A driver's hand controls need a place on a rail cart, under its side beam and beyond the wheel.

- To be stored: a pendant of 64 x 240 x 52 mm with its coiled lead, about 70 mm across and 145 mm long, and a radio handset of 50 x 160 x 42 mm. Buttons add 14 mm of height.
- The beam is 100 mm wide, with corners rounded to 20 mm. Its underside is 500 mm over the rail, and its inner face, toward the wheel's track, is free for fixing.
- The deck's edge lies 75 mm outside the beam's outer face; nothing may pass it.
- Along the track there is 355 mm of room.
- The driver reaches in from outside and lifts the controls out under the beam.
- The plug of the pendant's lead hangs on the beam's outer face, over this place, and ends 8 mm below the beam.
- Neither controls nor lead may fall toward the wheel's track.
- Water must not stand in it.
- Painted with the frame; 60 a year.

An open tray with one high side answers this: low where the hand comes in, closed toward the track. It is one piece of 4 mm S235, laser cut, with four sides folded up.

The tray is 330 mm long and 170 mm wide, so the handset and the coiled lead lie end to end beside the pendant. It ends 9 mm inside the deck's edge. Front and ends are 60 mm high, enough to hold the controls on a moving cart.

The back rises to 210 mm. Its upper 60 mm laps on the beam: 20 mm pass the rounded corner, and 40 mm lie flat on the inner face and are welded there. So the floor hangs 150 mm under the beam. That leaves 90 mm between front edge and beam, and 82 mm under the plug, for lifting out a pendant 66 mm high. The same back shuts off the wheel's track.

The corners are left open between the folds. Water drains there, and no corner welds are needed.

The hand reaches in over the upper corners and cut edges of front and ends, and could be cut if they were left sharp. So these corners are rounded to 10 mm by the laser, and all cut edges are broken by 0.5 mm on the flat blank, before folding and painting.

CAD program (CadQuery, mm):

```python
"""Pendant holder. A tray with open corners, which drain it. Its back, at x = 0, laps on the side beam's inner face."""

import cadquery as cq

LIGHT = 4
HOLDER_W, HOLDER_L, HOLDER_H, HOLDER_BACK, HOLDER_BEND = 170, 330, 60, 210, 4  # its high back shuts it off from the wheel's track
HOLDER_ROUND = 10  # upper corners of front and ends, where the hand reaches in; all cut edges are broken by 0.5 before folding

outer = HOLDER_BEND + LIGHT

# both ends
end_w = HOLDER_W - 2 * (outer + LIGHT)
ends = (
    cq.Workplane("XY", origin=(HOLDER_W / 2, 0, 0))
    .box(end_w, HOLDER_L, HOLDER_H, centered=(True, True, False))
    .edges("|X and <Z")
    .fillet(outer)
    .cut(
        cq.Workplane("XY", origin=(HOLDER_W / 2, 0, LIGHT))
        .box(end_w, HOLDER_L - 2 * LIGHT, HOLDER_H, centered=(True, True, False))
        .edges("|X and <Z")
        .fillet(HOLDER_BEND)
    )
)

# back and front
back_l = HOLDER_L - 2 * outer
holder = (
    cq.Workplane("XY")
    .box(HOLDER_W, back_l, HOLDER_BACK, centered=(False, True, False))
    .edges("|Y and <Z")
    .fillet(outer)
    .cut(
        cq.Workplane("XY", origin=(LIGHT, 0, LIGHT))
        .box(HOLDER_W - 2 * LIGHT, back_l, HOLDER_BACK, centered=(False, True, False))
        .edges("|Y and <Z")
        .fillet(HOLDER_BEND)
    )
    .cut(
        cq.Workplane("XY", origin=(HOLDER_W / 2, 0, HOLDER_H))
        .box(HOLDER_W, HOLDER_L, HOLDER_BACK, centered=(False, True, False))
    )
    .union(ends)
)

result = (
    holder.edges()
    .filter(lambda e: e.Length() < 2 * LIGHT and abs(e.Center().z - HOLDER_H) < 0.01)
    .fillet(HOLDER_ROUND)
)
```
